- The turning foot of a faucet's spout, with the water rising through it.
- Datum: the back of the upper bearing bush, depth down.
- Two split bushes, each 6 mm long with a 16 mm bore, lie at 0 to 6 mm and 22 to 28 mm, in a fixed nut bored 18 mm. The upper one is pushed on from below.
- Two O-rings, 14.5 × 2, seal against the 18 mm bore between the bushes.
- A 16 mm snap ring of 1.6 mm wire goes under the lower bush and keeps the spout from lifting out.
- The spout tube, 19 mm outside and 16 mm inside, starts 1.5 mm above the datum and is joined on permanently.
- The waterway's floor lies 36 mm down.
- Bending: 18.9 Nm at the upper bush. Water at 60 °C; at least 50 mm² of passage.
- 20,000 a year.

Everything here is round and concentric, so I turn it from CW617N bar.

The journals are 16 mm, with a 10 mm bore that passes 78 mm². At the upper journal, 18.9 Nm on a section modulus of 341 mm³ is 55 MPa. The upper O-ring groove is thinner but bent less, and sees about the same. Between the bushes the spigot swells to a 17.6 mm land, which clears the nut by 0.2 mm and backs the O-rings. Their grooves are 2.7 mm wide with a 14.6 mm floor. That squeezes the 2 mm cord by 15% and leaves a third of the groove free.

A round groove below the lower bush takes the snap ring. At the top, a 19 mm shoulder meets the tube's end. A 15.9 mm pilot, 6 mm long, leaves a 0.05 mm gap all round for silver brazing.

The part in OpenSCAD (millimetres):

```openscad
// Spigot. Here z runs up, and the brief's datum, the back of the upper bush, lies at z = 29.

$fn = 96;

edge = 0.5;        // chamfer on turned ends
play = 0.1;        // running clearance
braze_gap = 0.1;   // brazing gap
seal_gap = 1.7;
swivel_bore = 18;
bush_h = 6;
upper_bush_z = 29;
lower_bush_z = 1;
journal_d = 16;
land_d = 17.6;
spigot_end = -2.5;
spigot_bore = 10;
lap = 6;
seal_places = [12, 18];
seal_groove = 2.7;
wire = 1.6;
ring_groove_r = 0.9;
ring_z = lower_bush_z - wire / 2;
tube_d = 19;
tube_wall = 1.5;   // a heavy wall, since brazing softens the tube's foot
tube_z = 30.5;
tube_pilot_d = tube_d - 2 * tube_wall - braze_gap;

top = tube_z + lap;
land_top = upper_bush_z - bush_h - play;
land_foot = lower_bush_z + bush_h + play;

eps = 0.01;

// Half section through (diameter, z) points.
module half(points) {
    polygon([for (p = points) [p[0] / 2, p[1]]]);
}

module flat_ring(outer, inner, thickness) {
    difference() {
        cylinder(d = outer, h = thickness);
        translate([0, 0, -eps])
            cylinder(d = inner, h = thickness + 2 * eps);
    }
}

module ring_groove() {
    rotate_extrude()
        translate([(journal_d - wire) / 2 + ring_groove_r, ring_z])
            circle(r = ring_groove_r);
}

module spigot() {
    difference() {
        rotate_extrude()
            half([
                [0, spigot_end],
                [journal_d - 2 * edge, spigot_end],
                [journal_d, spigot_end + 2 * edge],
                [journal_d, land_foot],
                [land_d - 2 * edge, land_foot],
                [land_d, land_foot + 2 * edge],
                [land_d, land_top],
                [journal_d, land_top],
                [journal_d, upper_bush_z],
                [tube_d, upper_bush_z],
                [tube_d, tube_z],
                [tube_pilot_d, tube_z],
                [tube_pilot_d, top - edge],
                [tube_pilot_d - 2 * edge, top],
                [0, top]
            ]);

        for (z = seal_places)
            translate([0, 0, z - seal_groove / 2])
                flat_ring(swivel_bore, swivel_bore - 2 * seal_gap, seal_groove);

        ring_groove();

        translate([0, 0, spigot_end - eps])
            cylinder(d = spigot_bore, h = top - spigot_end + 2 * eps);
    }
}

spigot();
```
